Two coil springs press each contact arm of a breaker shut, one on either side of the arm. They need something to stand on.
- The arm is copper, 7.94 mm thick, with a flat underside 11.6 mm long at this place. The part is brazed to that flat, so it must stand brazing heat.
- Spring axes are 8.2 mm to each side of the arm's mid-plane. The springs are 7.8 mm outside and 5 mm inside, and must not slip off when the arm swings.
- Each spring pushes with 81 N when the contacts are closed, and about 165 N when a short circuit throws the arm 27° open.
- A leaf spring lies 3.5 mm behind the arm's flat, and the crossbar's cheeks are 32 mm apart.
- No upkeep for 5,000 operations, in 40 °C air.
- Quantity: 180,000 a year, one for each pole.

A flat plate across the arm's underside gives both springs a foot. It is 24.6 × 8.8 mm and 1.9 mm thick, which leaves 1.6 mm to the leaf spring.

Each end is a short cantilever from the arm's side, 8.2 − 4.0 = 4.2 mm to the spring's axis. With the arm thrown, the bending stress is 165 × 4.2 / 5.3 = 131 MPa, which stainless 304 carries. Plain steel would need a coating against rust, and zinc would melt off during brazing.

The springs are located by pegs 4.8 mm across and 1.1 mm high, a close fit in their 5 mm bores. The pegs are half sheared: the punch pushes the metal only part of the way through the plate, so they cost no extra piece and no weld. Stamping does it all in one die. A 3 mm hole in the middle pilots the strip from station to station, and the arm covers it afterwards. The corners are rounded to 2 mm.

CAD program (build123d, mm):

```python
"""Spring seat. It is brazed under an arm; a contact spring stands on each half-sheared peg."""

from build123d import *

SIDES = (-1, 1)
DRAFT = 0.6
SEAT_X = 8.2
SEAT_PEG = (4.8, 1.1)
MEDIUM = 1.9
ADD = Mode.ADD
CUT = Mode.SUBTRACT


def outline(corners, holes=()):
    """A polygon, in which a third number rounds that corner, with holes (x, y, diameter)."""
    points = [c[:2] for c in corners]
    if sum(a[0] * b[1] - a[1] * b[0] for a, b in zip(points, points[1:] + points[:1])) < 0:
        points.reverse()
    with BuildSketch() as shape:
        Polygon(*points, align=None)
        for x, y, radius in (c for c in corners if len(c) == 3):
            fillet(shape.vertices().sort_by_distance((x, y, 0))[0], radius)
        for x, y, diameter in holes:
            with Locations((x, y)):
                Circle(diameter / 2, mode=CUT)
    return shape.sketch


def oblong(xs, ys, *radius):
    return [(xs[i], ys[j], *radius) for i, j in ((0, 0), (1, 0), (1, 1), (0, 1))]


def about(middle, half):
    return middle - half, middle + half


def drafted(shape, start, end, draft=DRAFT):
    """A sketch, extruded so that it narrows from one depth to the other."""
    with BuildPart() as piece:
        extrude(shape, abs(end - start), taper=draft)
    return Pos(Z=start) * (piece.part if end > start else piece.part.mirror(Plane.XY))


def pegs(places, diameter, start, end, mode=ADD, draft=DRAFT):
    peg = drafted(disc((0, 0), diameter / 2), start, end, draft)
    with Locations(*places):
        add(peg, mode=mode)


def disc(centre, radius):
    with BuildSketch() as shape:
        with Locations(centre):
            Circle(radius)
    return shape.sketch


SEAT_FACE, SEAT_PILOT = oblong(about(0, SEAT_X + 4.1), about(0, 4.4), 2), (0, 0, 3)

places = [(s * SEAT_X, 0) for s in SIDES]
with BuildPart() as piece:
    extrude(outline(SEAT_FACE, [SEAT_PILOT]), MEDIUM)
    pegs(places, SEAT_PEG[0], MEDIUM, MEDIUM + SEAT_PEG[1], draft=0)
    pegs(places, SEAT_PEG[0], 0, SEAT_PEG[1], CUT, 0)

result = piece.part
```
